The back shell of a robot's torso, 3 mm ABS, hangs by its top edge from a metal shoulder bar. This part connects the two. Datum: robot centre, y backward, heights from the floor.

1. The bar's top is at 1,262. It spans x ±162 and y −85 to 64, and has M4 nuts at (±135, 54).
2. Four M6 cap screws of the arms, heads 10 across and 6 high, stand on the bar at (±135, −6) and (±135, 28). They must stay reachable from above.
3. The shell's skin at 1,268 reaches x ±195 and y 165, and widens downward by about 0.13 mm per mm. It is widest at y −47, near the seam with the front shell.
4. The neck's foot and cables take the middle: x ±60, y −32 to 36.
5. Load: 50 N sideways at the shoulder, the most before the robot tips.

Yearly need: 120.

The shell is ABS and the joint to it is a long glue line, so the rib is ABS too: one solvent or adhesive suits both, and they expand alike. It is a flat ring segment, routed from 6 mm sheet. A laser would melt and char ABS this thick, and the fumes contain hydrogen cyanide.

Six millimetres equals the height of the arm screws' heads, which sit in 13 mm holes and end level with the rib. The arms can be released without taking off the shell.

The outer edge follows the shell's inside at 1,268, the rib's top face. The shell is narrowest there, so the square-cut edge enters everywhere. At the lower face the gap grows by about 0.8 mm, and adhesive fills it.

Inside, a large rounded opening, 244 mm wide, clears neck and cables. The rib stops at y −43, just behind the widest line, so it stays with the back half.

Two M4 screws in 4.5 mm holes hold it. Each takes 25 N, about 1 MPa on the hole's wall.

The model, in CadQuery:

```python
"""Back rib. x and y are from the robot's centre; the solid's z = 0 is its lower face, which lies on the bar 1,262 above the floor."""

import math
import cadquery as cq

WALL = 3
BOND = 0.15
INNER = WALL + BOND  # depth under the skin of what is bonded inside a shell
BODY = [(70, 299, -299, 299, 0, 2, 2), (165, 297, -297, 297, 0, 2, 2), (250, 289, -289, 289, 0, 2, 2), (410, 262, -253, 248, 0, 2, 2),
        (530, 232, -216, 209, 0, 2, 2), (645, 200, -177, 171, 0, 2, 2), (690, 188, -165, 154, 2, 2, 2), (735, 176, -173, 145, 6, 2, 2),
        (780, 173, -185, 150, 4, 2, 2), (830, 185, -197, 158, -2, 2.1, 2.05), (900, 201, -187, 165, -9, 2.3, 2.1),
        (1000, 211, -170, 171, -19, 2.5, 2.2), (1100, 211, -154, 174, -30, 2.6, 2.2), (1200, 203, -138, 170, -40, 2.6, 2.2),
        (1350, 182, -111, 156, -56, 2.6, 2.2)]
CLEAR = {3: 3.4, 4: 4.5, 5: 5.5, 6: 6.6, 8: 9}  # clearance holes, ISO 273 medium


def pair(x, y):
    return [(x, y), (-x, y)]


BAR_Z = 1258
BAR_THICK = 4
BAR_TOP = BAR_Z + BAR_THICK
PEG_YS = (-6, 28)
PEG_SCREW_X = 135
ARM_SCREWS = [(side * PEG_SCREW_X, y) for side in (1, -1) for y in PEG_YS]
RIB_THICK = 6
RIB_INSIDE = 122
BACK_RIB_HOLES = pair(135, 54)


def eased(rows, at):
    """The columns of a table at a value of its first column, on a smooth curve through the rows."""
    k = min(max(sum(row[0] <= at for row in rows) - 1, 0), len(rows) - 2)

    def slope(i, column):
        a, b, c = rows[min(max(i - 1, 0), len(rows) - 3):][:3]
        first, second = (b[column] - a[column]) / (b[0] - a[0]), (c[column] - b[column]) / (c[0] - b[0])
        return first + (second - first) * (2 * rows[i][0] - a[0] - b[0]) / (c[0] - a[0])

    step = rows[k + 1][0] - rows[k][0]
    t = (at - rows[k][0]) / step
    return [(1 + 2 * t) * (1 - t) ** 2 * rows[k][c] + t * t * (3 - 2 * t) * rows[k + 1][c] + step * t * (1 - t) * ((1 - t) * slope(k, c) - t * slope(k + 1, c))
            for c in range(1, len(rows[0]))]


def body_point(turn, z):
    """The skin of skirt, waist and torso; turn runs from the back (0) over +x."""
    half, front, back, widest, front_full, back_full = eased(BODY, z)
    across, along = math.sin(math.radians(turn)), math.cos(math.radians(turn))
    deep, full = (back - widest, back_full) if along > 0 else (widest - front, front_full)
    reach = (abs(across / half) ** full + abs(along / deep) ** full) ** (-1 / full)
    return cq.Vector(reach * across, widest + reach * along, z)


def under(point, turn, station, depth):
    """The point of a section that lies so deep under the skin."""
    spot = point(turn, station)
    if not depth:
        return spot
    along = (point(turn + 1, station) - point(turn - 1, station)).normalized()
    normal = along.cross(point(turn, station + 0.5) - point(turn, station - 0.5)).normalized()
    inward = point(turn + 180, station) - spot
    inward = (inward - along * inward.dot(along)).normalized()
    return spot + inward * (depth / abs(inward.dot(normal)))


def skin_ring(z, depth):
    """The body's level section at a height z above the floor, so deep under its skin, moved down to z = 0."""
    spots = [under(body_point, -360 * k / 32, z, depth) for k in range(32)]
    return cq.Workplane("XY").spline([(spot.x, spot.y) for spot in spots], periodic=True,
                                     parameters=list(range(len(spots) + 1)), makeWire=True)


top = BAR_TOP + RIB_THICK
opening = (
    cq.Workplane("XY", origin=(0, 18, 0))
    .rect(2 * RIB_INSIDE, 226)
    .extrude(RIB_THICK)
    .edges("|Z")
    .fillet(70)
)
back_half = (
    cq.Workplane("XY", origin=(0, eased(BODY, top)[3] + 4, 0))
    .box(500, 300, RIB_THICK, centered=(True, False, False))
)

result = (
    skin_ring(top, INNER)
    .extrude(RIB_THICK)
    .cut(opening)
    .intersect(back_half)
    .faces(">Z")
    .workplane(origin=(0, 0, RIB_THICK))
    .pushPoints(BACK_RIB_HOLES)
    .hole(CLEAR[4])
    .pushPoints(ARM_SCREWS)
    .hole(13)
)
```
